The bellows holders on this glove stand on the cloth and are clamped from below. Please design the clamping piece, which lies between cloth and finger.

A holder has an acetal foot, 18.7 mm across the finger and at least 8 mm along it. Two studs of 3.3 mm diameter, 3.5 mm to each side of a point 0.65 mm off its middle, pass through the cloth and end 3 mm below the foot, or 2.6 mm at the nail and at the root of each digit. The piece is pushed up until the cloth is squeezed, then joined to the studs by ultrasound. Its upper face then lies 1.7 mm below the foot in most places, 1.2 mm at the nail, and 2.3 mm where two layers meet; the studs there are 3 mm long. The holder pulls upward with up to 23 N.

Skin rests against the underside, and the finger must still bend close by. Studs are held to ±0.05 mm. The glove uses 35, so 700,000 a year.

The studs are acetal, and an ultrasonic joint wants the same plastic on both sides, so the plate is acetal too. Its two holes are 3 mm, 0.3 mm under the stud. With ±0.05 mm on each part the joint is 0.2 to 0.4 mm tight, enough to melt a ring of material all round.

The plate is 18 × 5 mm: nearly as wide as the foot, to spread the squeeze over the cloth, but short along the finger so that the cloth can bend beside it. At 1.4 mm thick it ends flush with the 2.6 mm studs at the nail; at 1.3 mm they would stand 0.1 mm out of its underside. In the usual place a 3 mm stud ends 0.1 mm inside it. Under two layers the stud enters by only 0.7 mm, of which 0.4 mm is full diameter if its end is chamfered by 0.3 mm. The 23 N then puts about 3 MPa on the two welds.

The lower edge is rounded by 0.4 mm and the corners by 1 mm for the skin. Injection moulding forms the holes on two pins.

The part in build123d (millimetres):

```python
"""Backing plate. Squeezes the cloth against a foot, and is welded on its studs.

z = 0 is the plate's upper face, not the foot's underside. The origin lies midway between the studs, and x runs across the finger.
"""

from build123d import *

STUD_X = 3.5
STUD_D = 3.3
PLATE_W, PLATE_L, PLATE_T, PLATE_ROUND = 18, 5, 1.4, 0.4
WELD_TIGHT = 0.3
PLATE_HOLE = STUD_D - WELD_TIGHT
STUDS = [(-STUD_X, 0), (STUD_X, 0)]

with BuildPart() as plate:
    with BuildSketch():
        RectangleRounded(PLATE_W, PLATE_L, 1)
    extrude(amount=-PLATE_T)
    fillet(plate.faces().sort_by(Axis.Z)[0].edges(), PLATE_ROUND)
    with Locations(*STUDS):
        Hole(PLATE_HOLE / 2)

result = plate.part
```
